An outdoor battery cabinet on a farm rover has a folded body: floor and two sides. One end still needs closing. Heights are from the floor's upper face.

- The body is of 1.5 mm sheet and 563 mm wide inside. Its sides turn inward at 218 mm, run 28 mm in from the outside, and rise again as a collar to 237 mm. The end must continue this shape for the lid's gasket.
- Two latch cams, 200 mm either side of the middle, hook under the inward part, to 15 mm from the outer face.
- An M20 socket goes through at 236 mm to one side and 108 mm up.
- An inside ledge is fixed to it at 180 mm. It holds down one end of an electronics shelf and helps to anchor the lid's gas spring, which may pull with 370 N.
- It must keep out rain and dust. 25 a year.

Twenty-five a year means laser-cutting and folding, with no press tool. DC01 sheet 1.5 mm thick folds cleanly, and takes the seam welds that close the box.

The wall stands inside the body, 563 mm wide, so its edges butt on the body's sheet and the seams can be ground smooth.

Two bends form the top: inward by 28 mm, then up by 19 mm. They do three jobs:
- the step stiffens the upper edge against the gas spring's pull;
- its underside is the catch for both latch cams, so no separate keepers are needed;
- the raised edge carries the gasket above any water that lies on the step.

The flat wall has ears beside the bends, which reach up to the body's own shoulders and close the corners for welding. The collar is cut shorter than the wall, so that it meets the side collars.

The socket's hole is 20.3 mm, a free fit for M20.

The part in OpenSCAD (millimetres):

```openscad
// Tool wall, drawn in its place on the rover: z = 0 is the ground, the floor's upper face is at z = 167 (FLOOR_Z), and +X points to the drive end, opposite this wall.

$fn = 96;
eps = 0.01;

BEAM = [30, 50, 4, 8];
BEAM_Z0 = 103;
BEAM_Z1 = BEAM_Z0 + BEAM[1];
OUTRIGGER_T = 10;
DECK_Z = BEAM_Z1 + OUTRIGGER_T;
BOX_X = [-82, 368];
BOX_HALF = 283;
SHEET = 1.5;
STRIP_T = 3;
BOX_Z0 = DECK_Z + STRIP_T - 0.5;
SHOULDER_Z = 385;
SHOULDER_W = 28;
COLLAR_Z = 404;
FLOOR_Z = BOX_Z0 + SHEET;
FITTING_HOLE = 20.3;
SENSOR_SOCKET = [236, 275];  // y, z
SIDES = [-1, 1];
MOUTH_HALF = BOX_HALF - SHOULDER_W;

x = BOX_X[0];
half = BOX_HALF - SHEET;
bend = SHOULDER_Z - 2 * SHEET;

function arc(c, r, from, to, steps = $fn / 4) =
    [for (i = [0:steps]) let (a = from + (to - from) * i / steps) c + r * [cos(a), sin(a)]];

// Section (x, z) of the wall, shoulder and collar, bent at an inside radius of SHEET.
module folded_profile() {
    low = [x + 2 * SHEET, bend];
    high = [x + SHOULDER_W - SHEET, SHOULDER_Z + SHEET];
    polygon(concat(
        [[x + SHOULDER_W, COLLAR_Z]],
        arc(high, SHEET, 0, -90),
        arc(low, 2 * SHEET, 90, 180),
        [[x, FLOOR_Z + 10], [x + SHEET, FLOOR_Z + 10]],
        arc(low, SHEET, 180, 90),
        arc(high, 2 * SHEET, -90, 0),
        [[x + SHOULDER_W + SHEET, COLLAR_Z]]
    ));
}

module folded() {
    difference() {
        rotate([90, 0, 0])
            linear_extrude(2 * (MOUTH_HALF + SHEET), center = true)
                folded_profile();
        // the collar stops short of the shoulder's ends
        for (s = SIDES)
            translate([x + SHOULDER_W - SHEET, s > 0 ? MOUTH_HALF - SHEET : -BOX_HALF, bend])
                cube([SHOULDER_W + SHEET, SHOULDER_W + 1.5, COLLAR_Z - bend + eps]);
    }
}

// Face of the wall (y, z); its ears reach the body's shoulders.
module plate_profile() {
    difference() {
        offset(r = SHEET) offset(delta = -SHEET)
            translate([-half, FLOOR_Z])
                square([2 * half, bend + SHEET - FLOOR_Z]);
        translate([-MOUTH_HALF - 2 * SHEET, bend])
            square([2 * (MOUTH_HALF + 2 * SHEET), SHEET + 1]);
    }
}

// An end wall that stands inside the body.
module end_wall() {
    folded();
    translate([x, 0, 0])
        rotate([90, 0, 90])
            linear_extrude(SHEET)
                plate_profile();
}

difference() {
    end_wall();
    translate([x - 1, SENSOR_SOCKET[0], SENSOR_SOCKET[1]])
        rotate([0, 90, 0])
            cylinder(d = FITTING_HOLE, h = SHEET + 2);
}
```
